Inside a sealed tube of 96.6 mm bore, two motor driver boards and a battery hang from the rear cap. This piece joins them and takes the drivers' heat to the cap, which the sea cools. Quantity: 1,000 a year.

Positions count from the tube's axis and forward from the cap's inner face.

- Cap: M3 threads 20 mm either side, 10 mm above the axis.
- Battery: two bosses ending 94 mm forward, with M3 screws 11.35 mm either side and 11.35 mm below the axis. The battery rides in the tube, so it needs holding only lengthwise.
- Boards: 72 × 64 mm, one above and one below, centred 55 mm forward; M3 holes on 64 × 56 mm; 1.5 mm soft pads beneath.
- Live pins stand through each board in a row reaching 21 mm either side, 19 mm aft of its centre. A polycarbonate guard, 52.6 × 11.6 × 1.5 mm and centred 22 mm aft of the boards' centre, keeps the two rows apart; the pads hold it in. Supply wires end 31.5 mm either side, 8 and 16 mm forward of the boards' centre.

One sheet can be bracket and heat path together. I use 1.9 mm 5052-H32, laser cut and bent to a 2 mm inside radius, which this alloy takes without cracking.

The plate is 74 mm wide, just over the boards. It narrows to a 50 mm flange, bent up against the cap, and a 38 mm flange, bent down for the battery. The front flange has 4.2 mm holes for self-clinching M3 nuts, since nobody can hold a loose nut there.

A 53 × 12 mm window clears the rows of pins and takes the guard between them, and a notch in each side clears the supply wires. The window costs conduction: only 21 mm of width remains beside it. From the boards' centre to the cap the path comes to about 5.6 K per watt, so the drivers' temperature has to be measured at full thrust. The sheet stays bare, as the housing is dry.

The model, in build123d:

```python
"""Tray. Carries battery and boards, and leads the drivers' heat into the rear cap.

The tube's axis is the y axis, and z points up. Here y counts aft, and the cap's inner face lies at y = 89."""

from math import cos, radians, sin, tan
from build123d import *

SIDES = (1, -1)
CLEAR = {2: 2.4, 2.5: 2.9, 3: 3.4, 4: 4.5, 5: 5.5}  # clearance holes, ISO 273
TUBE_Y = (-102, 90)
FLANGE_T = 6
REAR_WALL = 7
REAR_FACE = TUBE_Y[1] + FLANGE_T
TRAY_SCREW_AT = (20, 10)
DECK_T = 3.04
DECK_R = 4
CELL_L = 70
CELL_PITCH = 22.7
BATTERY_Y = -80
HOLDER_BOSS = (7, 5)
TRAY_T, TRAY_R, TRAY_NECK, TRAY_WINDOW, SUPPLY_NOTCH = 1.9, 2, 50, (53, 12, 22), (18, 15)
CLINCH = {3: (4.2, 6.3, 1.5), 4: (5.4, 7.9, 2)}  # self-clinching nuts: hole, body, height
BOARD = (72, 64)
BOARD_Y = 34
BOARD_HOLES = (64, 56)
DRIVER_PLUGS = {"plus": (31.5, -8), "minus": (31.5, -16), "throttle": (0, -28.6)}
TRAY_FRONT = BATTERY_Y + CELL_L + HOLDER_BOSS[1]


def pairs(points):
    """Each point and its mirror image across x = 0."""
    return [(s * x, *rest) for x, *rest in points for s in SIDES]


def corners(width, length):
    return pairs([(width / 2, length / 2), (width / 2, -length / 2)])


def under(x, y, z):
    """A place whose z points down."""
    return Pos(x, y, z) * Rot(0, 180, 0)


def rounded_outline(half):
    """A symmetric outline from the (x, y, corner radius) of its right half."""
    points = [*half, *[(-x, y, r) for x, y, r in reversed(half)]]
    with BuildSketch() as outline:
        Polygon(*[p[:2] for p in points], align=None)
        for radius in sorted({r for _, _, r in points} - {0}):
            vertices = outline.vertices()
            fillet([vertices.sort_by_distance((x, y, 0))[0] for x, y, r in points if r == radius], radius)
    face = outline.face()
    return face if face.normal_at().Z > 0 else -face


class Flange:
    """A bent tab. Its outer face passes through `at`, the middle of its holes; it leaves the sheet along `way`, and bends up for a positive angle."""

    def __init__(self, at, way, angle, width, end, holes, hole_d, t=DECK_T, r=DECK_R, rows=(0,), corner=3):
        self.way, self.angle, self.width, self.holes, self.hole_d, self.t, self.r = Vector(*way, 0), angle, width, holes, hole_d, t, r
        self.at, turn = Vector(at), radians(abs(angle))
        slant, setback = (abs(self.at.Z) + t / 2) / sin(turn), (r + t) * tan(turn / 2)
        self.root = Vector(self.at.X, self.at.Y, 0) - self.way * (slant * cos(turn) + setback)
        self.rows, self.leg, self.corner = [slant - setback + row for row in rows], slant - setback + end, corner

    def leg_plan(self):
        with BuildSketch() as leg:
            Rectangle(self.leg, self.width, align=(Align.MIN, Align.CENTER))
            fillet(leg.vertices().group_by(Axis.X)[-1], self.corner)
            with Locations(*[(row, y) for row in self.rows for y in self.holes]):
                Circle(self.hole_d / 2, mode=Mode.SUBTRACT)
        return leg.sketch

    def solid(self):
        up, turn, t = (1 if self.angle > 0 else -1), abs(self.angle), self.t
        with BuildPart() as tab:
            with BuildSketch(Plane.YZ):
                Rectangle(self.width, t)
            revolve(axis=Axis((0, 0, self.r + t / 2), (0, -1, 0)), revolution_arc=turn)
            extrude(Pos(0, 0, self.r + t / 2) * Rot(0, -turn, 0) * Pos(0, 0, -self.r - t) * self.leg_plan(), t)
        return Location(Plane(self.root, self.way, (0, 0, up))) * tab.solid()


TRAY_FLANGES = [Flange((0, TRAY_FRONT, -CELL_PITCH / 2), (0, -1), -90, TRAY_NECK - 12, 6, [-CELL_PITCH / 2, CELL_PITCH / 2], CLINCH[3][0], TRAY_T, TRAY_R),
                Flange((0, REAR_FACE - REAR_WALL, TRAY_SCREW_AT[1]), (0, 1), 90, TRAY_NECK, 4.5, [-TRAY_SCREW_AT[0], TRAY_SCREW_AT[0]], CLEAR[3], TRAY_T, TRAY_R)]
SUPPLY_Y = (DRIVER_PLUGS["plus"][1] + DRIVER_PLUGS["minus"][1]) / 2
STACK = [(x, BOARD_Y + y) for x, y in corners(*BOARD_HOLES)]


def tray_plan():
    (front, rear), w, y0, y1 = TRAY_FLANGES, BOARD[0] / 2 + 1, BOARD_Y - BOARD[1] / 2 - 0.5, BOARD_Y + BOARD[1] / 2 + 5
    with BuildSketch() as plan:
        add(rounded_outline([(front.width / 2, front.root.Y, 0), (front.width / 2, y0, 1.5), (w, y0, 3), (w, y1, 4), (rear.width / 2, y1 + 5, 4), (rear.width / 2, rear.root.Y, 0)]))
        with Locations(*STACK):
            Circle(CLEAR[3] / 2, mode=Mode.SUBTRACT)
        with Locations((0, BOARD_Y + TRAY_WINDOW[2])):
            RectangleRounded(*TRAY_WINDOW[:2], 2, mode=Mode.SUBTRACT)  # room for the leads of the drivers' plugs
        with Locations(*pairs([(w, BOARD_Y + SUPPLY_Y)])):
            RectangleRounded(*SUPPLY_NOTCH, 2, mode=Mode.SUBTRACT)  # and for the ends of their supply wires
    return plan.sketch


def at(base, points, z=0.0, flip=False):
    """Places at (x, y) points on a base, with z along the base's or against it."""
    return [base * (under if flip else Pos)(x, y, z) for x, y in points]


with BuildPart() as tray:
    extrude(tray_plan(), TRAY_T / 2, both=True)
    add([flange.solid() for flange in TRAY_FLANGES])

result = tray.part
```
